Where a tail panel meets its boom, one fitting joins the two and hides the joint. The panel rises inboard at 36.7°. Datum: the boom's axis; y aft from the fitting's front, mm.

- Front: a metal coupling's shank, 24.4 across and 40 long, slides in. A 2 mm dowel on its top, 28 back, reaches 12.9 from the axis and sets the angle.
- Rear, y 210: a tail cone's spigot, 25.4 across and 7 long.
- Panel: ends 27 from the axis, from y 10 to 213, up to 20.6 thick.
- Spar: 8 across, in the panel's middle plane, entering at y 58 and ending 12.4 from the axis at y 54.
- Two leads, 2.2 and 1.4, pass from the coupling into the panel near y 117.
- Load from the panel: 54 N, up or down. 50 a year.

A tube blending into an aerofoil, with an angled hole and hidden rooms, is a shape for powder printing; PA12 takes the load and the adhesive.

The tube is 28 mm across and 210 mm long. Its front seat is 24.6 mm by 40.5 mm deep and leaves a 1.7 mm wall round the coupling. A keyway 2.2 mm wide, upright and as long as the seat, lets the dowel slide in and fixes the panel's angle without a jig.

The spar brings the 54 N, so the material is kept there: between y 48 and 64 the stub stays solid round an 8.2 mm hole, and the tube's bore narrows to 19 mm. The rest of the stub and the rear of the tube have 1.2 mm walls. The rooms open toward the panel, so leads turn into it and loose powder comes out. The rear bore, 25.6 mm, takes the cone's spigot.

The part in CadQuery (millimetres):

```python
"""Right tail root, drawn with its panel lying flat: X runs up the panel, Y aft, Z square to the panel.
The boom's axis lies at X = -885.4, Z = 0, and the fitting's front at Y = 1112."""

import cadquery as cq
from math import atan2, degrees, hypot, radians, tan

GLUE = 0.1  # bond line
BOOM_X, BOOM_Z = 710, 360
COUPLING_THREAD, COUPLING_SHANK_D, COUPLING_LENGTH = 15, 24.4, 55
BOOM_DOWEL = (2, 4)
BOOM_DOWEL_FLOOR = 8.9
APEX_Z = 889
TAIL_SLOPE = degrees(atan2(APEX_Z - BOOM_Z, BOOM_X))
TAIL_LENGTH = hypot(APEX_Z - BOOM_Z, BOOM_X)
TAIL_NOSE = (1366, 1114)  # leading edge at the apex and at the boom
TAIL_HALF = (6.2, 10.8)  # half thickness at the apex and at the boom
TAIL_HINGE_Y, TAIL_SWEEP, TAIL_HINGE_HALF = 1430, 7, 4.5
FLAP_TAPER = 3.7
TAIL_CORE = (30, 858)
TAIL_SPAR = ((12, 1387), (873, 1166))
TAIL_SPAR_D = 8
TAIL_ROOT_Y, TAIL_ROOT_D, TAIL_ROOT_WALL, TAIL_ROOT_ROOMS = (1112, 1322), 28, 1.2, ((1127, 1160), (1176, 1319))


def tand(angle):
    return tan(radians(angle))


def between(a, b, part):
    return a + (b - a) * part


def tail_poles(x):
    """The Bezier curve of half a section of the fixed part, as (y, z)."""
    nose, half = (between(*pair, x / TAIL_LENGTH) for pair in (TAIL_NOSE, TAIL_HALF))
    chord = TAIL_HINGE_Y - x * tand(TAIL_SWEEP) - nose
    return [(nose, 0), (nose, 0.8 * half), (nose + 0.25 * chord, 1.35 * half), (nose + 0.6 * chord, TAIL_HINGE_HALF + 0.4 * chord * tand(FLAP_TAPER)), (nose + chord, TAIL_HINGE_HALF)]


def tail_body(start, end):
    """The fixed part between two stations."""
    sections = []
    for x in (start, end):
        upper = tail_poles(x)
        lower = [(y, -z) for y, z in upper[::-1]]
        section = cq.Workplane("YZ", origin=(x, 0, 0)).bezier(upper).lineTo(*lower[0]).bezier(lower).wire()
        sections.append(section.val())
    return cq.Workplane(obj=cq.Solid.makeLoft(sections, True))


def tail_half(x, y):
    """Half of the thickness at a point."""
    curve = cq.Edge.makeBezier([cq.Vector(*pole) for pole in tail_poles(x)])
    return min((curve.positionAt(k / 100) for k in range(101)), key=lambda p: abs(p.x - y)).y


def tail_root_room(front, rear):
    """The section of a hollow in the root's stub."""
    points = [(y, tail_half(TAIL_CORE[1], y) - TAIL_ROOT_WALL) for y in (between(front, rear, k / 6) for k in range(7))]
    return [*points, *[(y, -z) for y, z in points[::-1]]]


def make_left_tail_root():  # joins the panel to the boom's coupling
    length = TAIL_ROOT_Y[1] - TAIL_ROOT_Y[0]
    seat, bore = COUPLING_LENGTH - COUPLING_THREAD, TAIL_ROOT_D - 2 * TAIL_ROOT_WALL
    room = TAIL_ROOT_ROOMS[1][0] - TAIL_ROOT_Y[0]
    origin = (TAIL_LENGTH, TAIL_ROOT_Y[0], 0)
    axis = cq.Plane(origin, (1, 0, 0), (0, 1, 0))

    tube = cq.Workplane(axis).circle(TAIL_ROOT_D / 2).extrude(length)
    profile = [(0, 0), (COUPLING_SHANK_D + 2 * GLUE, 0), (COUPLING_SHANK_D + 2 * GLUE, seat + 0.5), (19, seat + 0.5), (19, room), (bore, room), (bore, length), (TAIL_ROOT_D + 0.4, length),
               (TAIL_ROOT_D + 0.4, length + 5), (0, length + 5)]
    hollow = (
        cq.Workplane("XY", origin=origin)
        .polyline([(d / 2, y) for d, y in profile])
        .close()
        .revolve(360, (0, 0, 0), (0, 1, 0))
    )
    root = tail_body(TAIL_CORE[1] + GLUE, TAIL_LENGTH).union(tube).cut(hollow)

    for ends, reach in zip(TAIL_ROOT_ROOMS, (TAIL_LENGTH - TAIL_ROOT_D / 2, TAIL_LENGTH)):
        root = root.cut(
            cq.Workplane("YZ", origin=(TAIL_CORE[1], 0, 0))
            .polyline(tail_root_room(*ends))
            .close()
            .extrude(reach - TAIL_CORE[1])
        )

    # Along a boom's axis, for the end of a dowel that stands proud.
    depth = BOOM_DOWEL_FLOOR + BOOM_DOWEL[1] + GLUE
    keyway = (
        cq.Workplane(axis)
        .transformed(rotate=(0, 0, -TAIL_SLOPE))
        .center(0, -depth / 2)
        .rect(BOOM_DOWEL[0] + 2 * GLUE, depth)
        .extrude(seat)
    )

    run = cq.Vector(*TAIL_SPAR[1]) - cq.Vector(*TAIL_SPAR[0])
    spar = (
        cq.Workplane(cq.Plane((*TAIL_SPAR[0], 0), normal=run))
        .circle(TAIL_SPAR_D / 2 + GLUE)
        .extrude(run.Length + GLUE)
    )
    return root.cut(keyway).cut(spar)


result = make_left_tail_root().mirror("YZ")
```
